Small consumables lie in a bin on top of a laboratory instrument, 1 kg at most. Two of these parts split the bin into three nearly equal compartments, so 1,200 are needed a year.

The bin is thermoformed polypropylene. Inside, its mouth is 364 mm long and 140 mm wide, and it is 95 mm deep. All its walls lean in by 3 degrees toward the floor, where they meet it in a radius of 12 mm. The parts stand across the bin, 61 mm either side of its middle, and stay there for good.

Users lift the bin out by one of them. Bin and contents then weigh about 1.3 kg, or 13 N. The bin is wiped out with ethanol, and small items shouldn't slip from one compartment to the next.

Three compartments could be formed with the bin. A formed partition 85 mm high would lean 3 degrees on both sides, though, and take up 2 x 85 x tan 3° = 9 mm at its foot on top of its two walls. A flat sheet takes 3 mm.

It is laser-cut from polypropylene, the bin's own material, so that hot air can weld it in. The outline follows the bin's section: 139 mm wide at the top, narrowing by 3 degrees a side to 130 mm, with 12 mm radii at the floor. It touches all round, which leaves no gap for small items and gives a weld along floor and both walls for the 13 N of lifting.

At the sides the top edge lies 10 mm below the bin's rim. Between them a grip 100 mm wide, enough for a hand, rises 27 mm higher, to 17 mm above the rim. The ribs of the instrument's closed lid pass 4 mm above it.

The grip is there because the part stands 61 mm off the middle, so a full bin lifted by it tips with 13 N x 61 mm = 0.8 N m. The weld bears that easily. With a plain top edge, though, where the contents leave only 20 mm of sheet to hold, fingers would have to pinch with at least 0.8 N m / 20 mm = 40 N to keep the bin level, and if it tips, small items slide over the edge. The grip makes those 20 mm 47 mm. Thumb and fingertips can then press 35 mm apart, one high and the other low, and 0.8 N m / 35 mm = 23 N keeps the bin level, well within the 70 N or so that an average hand can pinch. At a friction of 0.3 the same pinch carries 2 x 23 N x 0.3 = 14 N, so one hand lifts the 13 N.

The model, in build123d:

```python
"""Divider. x = 0 and y = 0 are its middle; z = 0 lies 2 mm below the top of the bin's rim."""

from build123d import *

BIN_L = 368
BIN_W = 144
BIN_DEEP = 95
BIN_T = 2
BIN_R = 12
BIN_DRAFT = 3
DIVIDER_T = 3
GRIP_W = 100
GRIP_TOP = 19  # 4 below the ribs of the closed lid


def block(x0, x1, y0, y1, z0, z1, mode=Mode.ADD):
    with Locations(((x0 + x1) / 2, (y0 + y1) / 2, (z0 + z1) / 2)):
        Box(abs(x1 - x0), abs(y1 - y0), abs(z1 - z0), mode=mode)


def tub(grow):
    """The bin's room from the top of its rim down, grown by so much."""
    with BuildPart() as p:
        with BuildSketch(Plane.XY.offset(BIN_T)):
            RectangleRounded(BIN_L - 2 * (BIN_T - grow), BIN_W - 2 * (BIN_T - grow), BIN_R + 8 + grow)
        extrude(amount=-BIN_DEEP - grow, taper=BIN_DRAFT)
        fillet(p.edges().group_by(Axis.Z)[0], BIN_R + grow)
    return p.part


with BuildPart() as p:
    add(tub(0))
    block(-DIVIDER_T / 2, DIVIDER_T / 2, -BIN_W, BIN_W, -BIN_W, -8, Mode.INTERSECT)
    block(-DIVIDER_T / 2, DIVIDER_T / 2, -GRIP_W / 2, GRIP_W / 2, -8, GRIP_TOP)  # grip, high enough to hold a full bin level
    fillet(p.edges().filter_by(Axis.X).filter_by_position(Axis.Y, -GRIP_W / 2 - 1, GRIP_W / 2 + 1), 8)

result = p.part
```
